We need the middle housing of a servo motor. It holds the stator, takes its heat and joins the end castings. Distances run back from its front end; angles are about the shaft's axis.

- Joint faces 62.5 apart.
- Front casting: spigot 73.1, 7 long. Steel stator: 73.1 across, from 7 to 53.9, with an ear 3 wide reaching radius 37.9 at 60°. Rear ring: spigot 73.1, 3 long.
- It must hold the stator at 100 °C and pass 7.16 N m.
- Four M4 tie bolts run through at (-21.5, 35) and quarter turns. A 3 mm pin enters each end 5 deep at radius 39.5, 239°.
- Outside: within 80 square, leaving 10 mm screw heads free at (±31.8, ±31.8).
- Threads: M3 for earth in the rear end at (34.4, -20.6); two M2 on top, 21 apart, at 59, watertight.
- Quantity: 30,000 a year.

One section runs the whole length, so I extrude it, saw it and bore it in one pass. The bore is 73, which makes the fit on stator and front spigot 0.1 mm. Heated to 170 °C it opens by 0.26 mm and drops over them.

Outside it is a cross, 79 wide with 51 mm arms. The hollow corners, R5.8, leave the screw heads free by 1.3 mm but bring the wall down to 2 mm. Spread evenly, the fit gives 0.1 / 73 × 69,000 = 95 MPa, and these thin places take more, so the alloy is 6061-T6.

Channels of 4.8 mm for the tie bolts and a rounded groove, 3.2 wide, for the stator's ear come with the section. The ear carries the torque if the grip ever slips. The pin holes are 3.4 mm, because the hot frame moves outward by 0.14 mm there as it goes on. The M2 holes are blind and leave 0.8 mm of metal over the bore.

CAD program (CadQuery, mm):

```python
"""Frame."""

import math
import cadquery as cq

BODY, ARM, ARM_R, HOLLOW_R = 79, 51, 2, 5.8
FRAME_Z = 15
RING_Z = 77.5
SEAM = 0.5
LEAD_IN = 0.5
M2, M3 = 2, 3
PITCH = {M2: 0.4, M3: 0.5}
TIE_AT = (-21.5, 35)
EARTH_AT, TIE_CHANNEL = (34.4, -20.6), 4.8
THREAD_DEPTH = {M2: 2.6, M3: 8}
RUN_OUT = {M2: 0.8, M3: 1.5}
PLUG_SCREW_PITCH, PLUG_SCREW_Z, PLUG_SCREW_SINK = 21, 74, 2.6
GUIDE_ANGLE = 60
GUIDE_W = 3.2
GUIDE_R = 38.3
GUIDE_FILLET = 1
DOWEL_R = 39.5
DOWEL_ANGLE, DOWEL_SEAT = 239, (3.4, 6)  # diameter and depth in the frame, with room for its growth when hot
STATOR_D = 73


def rise(length, degrees):
    return length * math.tan(math.radians(degrees))


def turned(point, degrees):
    x, y = point
    c, s = math.cos(math.radians(degrees)), math.sin(math.radians(degrees))
    return x * c - y * s, x * s + y * c


def ring_of(point, count):
    return [turned(point, 360 * k / count) for k in range(count)]


TIE_SCREWS = ring_of(TIE_AT, 4)
DOWEL_AT = turned((DOWEL_R, 0), DOWEL_ANGLE)
FRAME_L = RING_Z - FRAME_Z


def revolved(*points):
    """A profile of (radius, z) points, revolved about Z."""
    return cq.Workplane("XZ").polyline(points).close().revolve(360, (0, 0, 0), (0, 1, 0))


def tapped(d, depth):
    """A blind thread from z = 0 down, with its tap drill deeper by the tap's run-out."""
    core, deep = (d - PITCH[d]) / 2, depth + RUN_OUT[d]
    return revolved((0, 0), (d / 2, 0), (d / 2, -depth), (core, -depth), (core, -deep), (0, -deep - rise(core, 20)))


def dowel_hole(d, deep):
    """Drilled from z = 0 down, for one half of a spring pin."""
    r = d / 2
    return revolved((0, 0), (r, 0), (r, -deep), (0, -deep - rise(r, 20)))


def guide(width, radius):
    """A tongue from inside the stator's rim out to that radius, as long as the frame."""
    depth = radius - STATOR_D / 2 + 1
    return (
        cq.Workplane("XY")
        .box(depth, width, FRAME_L, centered=(False, True, False))
        .edges("|Z")
        .fillet(GUIDE_FILLET)
        .translate((radius - depth, 0, 0))
        .rotate((0, 0, 0), (0, 0, 1), GUIDE_ANGLE)
    )


# The body's section
frame = (
    cq.Workplane("XY")
    .box(BODY, ARM, FRAME_L, centered=(True, True, False))
    .union(cq.Workplane("XY").box(ARM, BODY, FRAME_L, centered=(True, True, False)))
    .edges("|Z and (>X or <X or >Y or <Y)")
    .fillet(ARM_R)
)
hollows = cq.selectors.BoxSelector((-ARM / 2 - 1, -ARM / 2 - 1, 0), (ARM / 2 + 1, ARM / 2 + 1, FRAME_L))
frame = frame.edges("|Z").edges(hollows).fillet(HOLLOW_R)
frame = frame.faces("<Z").edges().chamfer(SEAM)

# The bore, a channel for each tie bolt and the groove that keys the stator
frame = (
    frame.cut(cq.Workplane("XY").circle(STATOR_D / 2).extrude(FRAME_L))
    .cut(guide(GUIDE_W, GUIDE_R))
    .cut(cq.Workplane("XY").pushPoints(TIE_SCREWS).circle(TIE_CHANNEL / 2).extrude(FRAME_L))
)

# Lead-ins at both ends of the bore
bore = STATOR_D / 2
for z, way in ((0, 1), (FRAME_L, -1)):
    frame = frame.cut(revolved((bore + LEAD_IN, z), (bore - LEAD_IN, z + 2 * way * LEAD_IN), (bore - LEAD_IN, z)))

# Holes for the pins of flange and terminal ring
pin_hole = dowel_hole(*DOWEL_SEAT)
frame = frame.cut(pin_hole.rotate((0, 0, 0), (1, 0, 0), 180).translate((*DOWEL_AT, 0)))
frame = frame.cut(pin_hole.translate((*DOWEL_AT, FRAME_L)))

# Thread for the earth lead
frame = frame.cut(tapped(M3, THREAD_DEPTH[M3]).translate((*EARTH_AT, FRAME_L)))

# Countersunk threads for the power plug, blind so that no water gets in by them
sink = PLUG_SCREW_SINK / 2
plug_hole = (
    tapped(M2, THREAD_DEPTH[M2])
    .union(revolved((0, 0), (sink, 0), (0, -sink)))
    .rotate((0, 0, 0), (1, 0, 0), -90)
)
for x in (-PLUG_SCREW_PITCH / 2, PLUG_SCREW_PITCH / 2):
    frame = frame.cut(plug_hole.translate((x, BODY / 2, PLUG_SCREW_Z - FRAME_Z)))

result = frame
```
